We need the piston for a 10 to 100 µL hand pipette. It must displace 10 µL for every 1.25 mm of travel, and the total error at 100 µL may be 1.5%. The user can correct a constant offset, but not an error that grows with volume.

Measure down from its upper end, which sits in a plastic head: a socket 3.15 mm across and 6 mm deep, and must not pull out of it. At rest, a greased O-ring, 3 x 1.5 mm, lies 57.6 to 59 mm down in a fixed gland of 5.85 mm. It wants 10 to 20% squeeze. The piston slides 15.5 mm down from rest, and can start 0.6 mm higher. The bore around it is at least 3.5 mm wide, but closes in 78.5 mm down. The seal drags with about 1.4 N, or up to 4.2 N after standing. Sample vapour and 70% ethanol reach the piston. Yearly number: 100,000.

Ten microlitres over 1.25 mm call for 8 mm² of area, which gives a diameter of 3.2 mm. In the 5.85 mm gland this leaves (5.85 - 3.2) / 2 = 1.325 mm for the 1.5 mm cord, a squeeze of 12%.

The diameter has to be exact. An error of 0.02 mm changes every dose by 2 x 0.02 / 3.2 = 1.25%, nearly the whole allowance, and no offset corrects it. So I take a stainless steel 316 bar, turn its ends, grind it centreless and polish it. The steel doesn't swell, and it stands vapour and ethanol.

The length is 62 mm. From its highest start the piston still reaches 2.4 mm past the O-ring, and at the bottom it stops 1 mm before the bore closes in.

Both ends taper to 2.5 mm over the last millimetre. The lower one enters the O-ring without cutting it, the upper one finds the socket. The top 5.5 mm are knurled to grip the plastic against the seal's drag.

The part in build123d (millimetres):

```python
"""Piston, with its lower end at z = 0 and its upper end, the brief's datum, at z = 62.

The knurl on the top 5.5 mm (z = 56.5 to 62) isn't drawn.
"""

from build123d import *

PISTON_D = 3.2
PISTON_L = 62
PISTON_PROFILE = [(PISTON_D / 2 - 0.35, 0), (PISTON_D / 2, 1), (PISTON_D / 2, PISTON_L - 1), (PISTON_D / 2 - 0.35, PISTON_L)]


def revolved(*profile):
    """A body of revolution about Z from its corners: (radius, z), or (radius, z, fillet)."""
    with BuildPart() as body:
        with BuildSketch(Plane.XZ) as outline:
            Polygon(*[corner[:2] for corner in profile], align=None)
            for r, z, size in (corner for corner in profile if len(corner) == 3):
                fillet(outline.vertices().sort_by_distance((r, z))[0], size)
        revolve(axis=Axis.Z)
    return body.part


result = revolved((0, 0), *PISTON_PROFILE, (0, PISTON_L))
```
